This is the outer half of a toy robot's right shin. The boot swings on it by ±10°; the thigh is fixed to it. Datum: the ankle axis in the leg's middle plane, with "out" measured from that plane.

- Ankle pin: 3 mm, its end 25 mm out.
- Boot: side face 22.6 mm out. Its wall, 1.7 mm thick, has a curved slot 3.8 mm wide, centred 11 mm from the axis, 45° below and ahead. The swing must end there, at 0.34 N·m.
- A coil spring, 5 mm across, pushes up with 5 N, 11.5 mm behind the axis. Its top is 22 mm above the axis. Each shin half holds half of it.
- Thigh: clamps at 11.5 mm out, 53 mm up and 0.5 mm behind. A tapered boss, 4.8 mm across at its tip and 5.06 mm at the clamp, passes through there, and a 3.6 mm key peg enters 9.5 mm ahead and 55.5 mm up.
- Inner half: brings 2.3 mm tapping screws 19.6 mm ahead and 18 mm up, and 9.9 mm behind and 32 mm up.
- 200,000 a year.

Most of this shell's features are places where other parts bear, and all of them can point along one mould pull. So it is a single ABS moulding with a 1.7 mm wall.

The ankle pin ends 25 mm out, almost at the shin's own surface. A raised disc, 21 mm across and 28.3 mm out, makes room for a 3.1 mm blind hole with more than 2 mm of plastic over the pin's end. The disc is cored from behind, which leaves 1.7 mm at its middle. The disc's side flares, so a straight core would leave the rim up to about 4 mm thick, and it would sink. The core therefore follows that side 1.7 mm inside it, and the rim is thickest under its lip, at about 2.3 mm. Only at the root of the stop peg does the plastic stay about 4 mm thick, over a width of 4.5 mm, because the peg would otherwise hang 1.4 mm over the core. A small sink mark can show there.

A 3.4 mm peg stands in the boot's slot and ends the swing. It takes 340 / 11 = 31 N, or 3.4 MPa in shear. Bending at its root governs: with the load at its tip, 3.2 mm from the wall, that is 31 × 3.2 / 3.86 = 26 MPa, below the 40 MPa or so at which ABS yields.

Ribs form half a cup that seats the spring and guides its last 3 mm. At the knee a 10.4 mm pad meets the thigh's clamp. The boss passes through it, and the key peg enters a 3.7 mm hole so the joint can't turn. Screw bosses open toward the inner half, so the outside shows no screws. The lower edge is cut in a curve round the instep.

CAD program (CadQuery, mm):

```python
"""Right outer shin.

X points backward, Y up and Z toward the robot's left. The ankle axis is at X = -3, Y = 30, and the leg's middle plane at Z = 0.
The shin is built as the left one, with +Z outward, and mirrored at the end, so that "out" is -Z in the result.
"""

import math
import cadquery as cq


def tan(degrees):
    return math.tan(math.radians(degrees))


def polar(radius, degrees, about=(0, 0)):
    return about[0] + radius * math.cos(math.radians(degrees)), about[1] + radius * math.sin(math.radians(degrees))


WALL = 1.7
PIVOT_Y = -3
KNEE_H = 83
ANKLE_H = 30
KNEE = (PIVOT_Y + 0.5, KNEE_H)
ANKLE = (PIVOT_Y, ANKLE_H)
SHIN = [(15, -24, 18, 25.6, 25.8, 6, 6), (26, -26.8, 20, 25.6, 25.8, 5.2, 5.2), (35, -28.2, 20.5, 24.9, 25, 4.2, 4.2), (42, -28, 19, 22.7, 22.8, 3.6, 3.6), (50, -27.2, 16.5, 20.2, 20, 3.4, 3.3),
        (63, -25, 12, 16.3, 15.7, 3.4, 3.2), (73, -22.3, 8, 13, 12.4, 3.4, 3.2), (81, -20.5, 6, 11.5, 11.3, 3.4, 3.2), (91, -19.5, 5, 11.3, 11, 3.4, 3.2)]
SHIN_HEM = [(-40, 5), (30, 5), (30, 38), (14, 35.5, 6), (6, 16.8, 11), (-12.5, 16.3, 10), (-22.5, 34, 6), (-40, 36)]
PILOT_D = 1.8
BOSS_D = 4.8
SOCKET, LEAD_IN = 0.8, 0.3
PIN_D = 3
RUN = 0.2
PIN_PLAY = 0.1  # of the ankle pin in its hole
WIDE_LINE_W, LINE_DEEP, RELIEF = 0.9, 0.25, 0.5
SHIN_SCREWS = [((-22.6, 48), 12), ((6.9, 62), 8.5)]
PIVOT_PIN_L = 50
ANKLE_STOP_R, ANKLE_STOP_ANGLE, ANKLE_STOP_D = 11, 225, 3.4
HEEL_SPRING = (8.5, 37)
HEEL_D = 5
HEEL_FITTED = 15
HEEL_GUIDE = 3
INSTEP_HALF = 22.6
KNEE_KEY, KNEE_KEY_D, KNEE_PAD_Z = (-12.5, 85.5), 3.6, 11.5
ANKLE_DISC_D, ANKLE_DISC_Z = 21, 28.3
SHIN_PANEL, SHIN_BEAD_W = [(-35, 39.3), (-18, 39.3, 3.5), (-15, 76), (-35, 76)], 2.4
SHIN_LINE = [(-35, 39.3), (-21, 39.3), (-18.8, 40.2), (-17.7, 42.5), (-15.2, 74)]


def bspline(p):
    """The uniform cubic B-spline with these 13 poles, drawn through its knots."""
    knots = [p[0], p[1] * (1 / 4) + p[2] * (7 / 12) + p[3] * (1 / 6),
             *((p[i] + p[i + 1] * 4 + p[i + 2]) * (1 / 6) for i in range(2, 9)),
             p[9] * (1 / 6) + p[10] * (7 / 12) + p[11] * (1 / 4), p[12]]
    ends = [(p[1] - p[0]) * 3, (p[12] - p[11]) * 3]
    return cq.Edge.makeSpline(knots, tangents=ends, parameters=[float(i) for i in range(11)], scale=False)


def section(y, x0, x1, high, fullness, lean, tilt, sink):
    """Half an outline across a limb: it leans in from the parting for draft, and starts `sink` beyond it."""
    half = (x1 - x0) / 2
    quarter = [(math.cos(t) ** (2 / fullness), math.sin(t) ** (2 / fullness)) for t in (k * math.pi / 10 for k in range(1, 5))]
    quarter = [(1, 0), (1, quarter[0][1] * 0.45), *quarter]
    crown = (2 + quarter[-1][1]) / 3
    lean = min(lean * high / half, 0.5)
    spots = [(u * (1 - lean * v), v / crown) for u, v in [*quarter, (0, 1), *((-u, v) for u, v in quarter[::-1])]]
    poles = []
    for u, v in spots:
        z = v * (high + sink) - sink
        poles.append(cq.Vector(x0 + half * (1 + u), y + tilt * z, z))
    return cq.Wire.assembleEdges([bspline(poles), cq.Edge.makeLine(poles[-1], poles[0])])


def even(rows, count):
    """Rows at even steps, on curves that pass through the given ones and never overshoot them."""
    steps = [math.hypot(b[0] - a[0], max(abs(v - u) for u, v in zip(a[1:5], b[1:5]))) for a, b in zip(rows, rows[1:])]
    rates = [[(v - u) / h for u, v in zip(a, b)] for a, b, h in zip(rows, rows[1:], steps)]
    slopes = [rates[0], *([2 * p * q / (p + q) if p * q > 0 else 0 for p, q in zip(a, b)] for a, b in zip(rates, rates[1:])), rates[-1]]
    run, out = [0], []
    for step in steps:
        run.append(run[-1] + step)
    for i in range(count):
        s = i * run[-1] / (count - 1)
        k = min(sum(r <= s for r in run), len(steps)) - 1
        t, h = (s - run[k]) / steps[k], steps[k]
        out.append([(1 + 2 * t) * (1 - t) ** 2 * a + t * (1 - t) ** 2 * h * p + t * t * (3 - 2 * t) * b + t * t * (t - 1) * h * q
                    for a, b, p, q in zip(rows[k], rows[k + 1], slopes[k], slopes[k + 1])])
    return out


def shin(wall=0.0):
    """One half of a smooth body, lofted along Y. With a wall it is the room inside, which runs past the parting and past an open end."""
    def slope(rows, k, i):
        a, b = rows[max(k - 1, 0)], rows[min(k + 1, len(rows) - 1)]
        return (b[i] - a[i]) / (b[0] - a[0])

    rows = [(r[0], *(r[i] + wall * math.hypot(1, slope(SHIN, k, i)) * (1 if i == 1 else -1) for i in range(1, 5)), *r[5:]) for k, r in enumerate(SHIN)]
    if wall:
        rows[0] = (rows[0][0] - 1, *rows[0][1:])
        rows[-1] = (rows[-1][0] + 1, *rows[-1][1:])
    rows, outlines = even(rows, 16), []
    for k, (y, x0, x1, _, high, _, fullness) in enumerate(rows):
        steep = min(math.hypot(1, max(abs(slope(rows, k, 1)), abs(slope(rows, k, 2)))), 5)
        tilt = tan(1) * (1 - 2 * (y - rows[0][0]) / (rows[-1][0] - rows[0][0]))
        outlines.append(section(y, x0, x1, high, fullness, tan(1.6) * steep, tilt, 0.3 + abs(wall) * 0.4))
    return cq.Solid.makeLoft(outlines)


def post(at, d, z0, z1, draft=0.0):
    """A round post or hole along Z, `d` across at z0; the draft narrows it toward z1."""
    base, up, length = cq.Vector(*at, z0), cq.Vector(0, 0, 1), z1 - z0
    if draft:
        return cq.Solid.makeCone(d / 2, d / 2 - length * tan(draft), length, base, up)
    return cq.Solid.makeCylinder(d / 2, length, base, up)


def outline(corners, z=0.0, inset=0.0):
    """A closed line through corners (x, y) or (x, y, radius), moved inward by `inset`."""
    points = [cq.Vector(c[0], c[1], z) for c in corners]
    turn = math.copysign(1, sum(p.cross(q).z for p, q in zip(points, points[1:] + points[:1])))
    stops = []
    for k, corner in enumerate(corners):
        before, after = (points[k] - points[k - 1]).normalized(), (points[(k + 1) % len(points)] - points[k]).normalized()
        point = points[k] + cq.Vector(0, 0, turn).cross(before + after) * (inset / (1 + before.dot(after)))
        if len(corner) == 2:
            stops.append([point])
            continue
        half_turn = math.acos(before.dot(after)) / 2
        radius = max(corner[2] - inset * turn * math.copysign(1, before.cross(after).z), 0.1)
        back = radius * math.tan(half_turn)
        stops.append([point - before * back, point + (after - before).normalized() * (radius / math.cos(half_turn) - radius), point + after * back])
    edges = []
    for here, following in zip(stops, stops[1:] + stops[:1]):
        if len(here) == 3:
            edges.append(cq.Edge.makeThreePointArc(*here))
        edges.append(cq.Edge.makeLine(here[-1], following[0]))
    return cq.Wire.assembleEdges(edges)


def prism(corners, z0, z1, draft, inset=0.0):
    """A rib, pad or pocket along Z with that outline at z0; the draft narrows it toward z1."""
    return cq.Solid.makeLoft([outline(corners, z0, inset), outline(corners, z1, inset + (z1 - z0) * tan(draft))], True)


def oblong(x0, x1, y0, y1):
    return [(x0, y0), (x1, y0), (x1, y1), (x0, y1)]


def turned(profile, at):
    """A body of revolution from corners (radius, along)."""
    return cq.Workplane("XZ", origin=at).polyline(profile).close().revolve(360, (0, 0), (0, 1))


def stripe(points, width):
    """The corners of a narrow band along a line of points."""
    ways = [(cq.Vector(*b) - cq.Vector(*a)).normalized() for a, b in zip(points, points[1:])]
    offsets = [cq.Vector(0, 0, 1).cross(a + b) * (width / 2 / (1 + a.dot(b))) for a, b in zip(ways[:1] + ways, ways + ways[-1:])]
    return [(x + o.x * way, y + o.y * way) for way in (1, -1) for (x, y), o in list(zip(points, offsets))[::way]]


def half_space(side):
    return cq.Solid.makeBox(400, 600, 100, cq.Vector(-200, -200, 0 if side > 0 else -100))


def raised(corners, skin, inset=0.0):
    """A relief panel: what lies inside both an outline and a skin that is a little larger than the shell."""
    return prism(corners, 0, 35, 1, inset).intersect(skin)


def hem(corners):
    """What is cut off a half shell to give an open end its edge, with draft."""
    return prism(corners, 0, 35, -1)


def boss(at):
    return post(at, BOSS_D, -SOCKET, 35, -0.6)


def led_in(at, d, mouth, end, draft=0.0):
    """A hole along Z with a lead-in chamfer at its mouth."""
    depth = end - mouth
    return turned([(0, 0), (d / 2 + LEAD_IN, 0), (d / 2, LEAD_IN), (d / 2 - depth * tan(draft), depth), (0, depth)], (*at, mouth))


def pilot(at, depth):
    return led_in(at, PILOT_D, -SOCKET, depth, 0.6)


def ankle_core():
    """The outer ankle disc stands out far enough to be cored. The core follows the disc's flared side, and leaves the stop peg its root."""
    rim, face = ANKLE_DISC_D / 2 - 1.12 * WALL, ANKLE_DISC_Z  # the wall is measured square to the sloping side
    end = face - 0.6 - WALL
    core = turned([(0, 20), (rim + 2.4, 20), (rim + 2.1, 24), (rim + 2.1 * (face - end) / (face - 24), end), (0, end)], (*ANKLE, 0))
    return core.cut(post(ANKLE_STOP, ANKLE_STOP_D + 1, 19, 30, -0.6))


def heel_cup():
    """Ribs that seat the heel spring's upper end."""
    x, seat, inner = HEEL_SPRING[0], HEEL_SPRING[1] + HEEL_FITTED, HEEL_D / 2 + RUN
    leg = [(inner, seat), (inner, seat - HEEL_GUIDE), (inner + 1.2, seat - HEEL_GUIDE), (inner + 1.2, seat + 1.3)]
    corners = [(x + dx, y) for dx, y in leg] + [(x - dx, y) for dx, y in leg[::-1]]
    rib = prism(oblong(x - 0.55, x + 0.55, seat - HEEL_GUIDE, seat + 0.5), inner, 30, -0.55)
    return cq.Workplane(obj=prism(corners, 0, 30, -0.55)).union(rib)


# A peg beside the ankle ends the boot's swing in the foot's slot.
ANKLE_STOP = polar(ANKLE_STOP_R, ANKLE_STOP_ANGLE, ANKLE)
face, rim = ANKLE_DISC_Z, ANKLE_DISC_D / 2

disc = (
    turned([(0, 22), (rim + 2.4, 22), (rim + 2.1, 24), (rim, face), (rim - 1.9, face), (rim - 2.4, face - 0.6), (0, face - 0.6)], (*ANKLE, 0))
    .faces(">Z").edges(cq.selectors.RadiusNthSelector(-1)).fillet(0.8)
)
skin = shin(-RELIEF)
reliefs = cq.Workplane().newObject([
    raised(SHIN_PANEL, skin),
    raised(SHIN_HEM, skin, -SHIN_BEAD_W),
    post(KNEE, 10.4, 8, KNEE_PAD_Z),
    post(KNEE_KEY, KNEE_KEY_D + 2.8, 8, KNEE_PAD_Z),
    disc.val(),
])

# Bosses and ribs, cut off where they reach the middle of their shell's wall.
inside = heel_cup()
for at, _ in SHIN_SCREWS:
    inside = inside.union(boss(at))
inside = inside.cut(half_space(1).cut(shin(WALL / 2)))

# A shallow groove, down to a skin that is a little smaller than the shell.
groove = cq.Workplane("XY").polyline(stripe(SHIN_LINE, WIDE_LINE_W)).close().extrude(40).cut(shin(LINE_DEEP))

piece = (
    cq.Workplane(obj=shin())
    .union(reliefs)
    .cut(half_space(-1))
    .cut(shin(WALL))
    .cut(ankle_core())
    .union(post(ANKLE, 6.4, INSTEP_HALF + RUN, face - 1.2, -0.6))
    .union(post(ANKLE_STOP, ANKLE_STOP_D, INSTEP_HALF - WALL, 24.6, -0.6))
    .union(inside)
    .cut(groove)
    .cut(hem(SHIN_HEM))
    .cut(hem(oblong(-30, 15, SHIN[-1][0] - 1, 100)))
    .cut(post(KNEE, BOSS_D + 0.35, 6, 20))
    .cut(post(KNEE_KEY, KNEE_KEY_D + 0.1, 6, 20))
    .cut(led_in(ANKLE, PIN_D + PIN_PLAY, INSTEP_HALF + RUN, PIVOT_PIN_L / 2 + 0.15))
)
for at, depth in SHIN_SCREWS:
    piece = piece.cut(pilot(at, depth))

result = piece.mirror("XY")
```
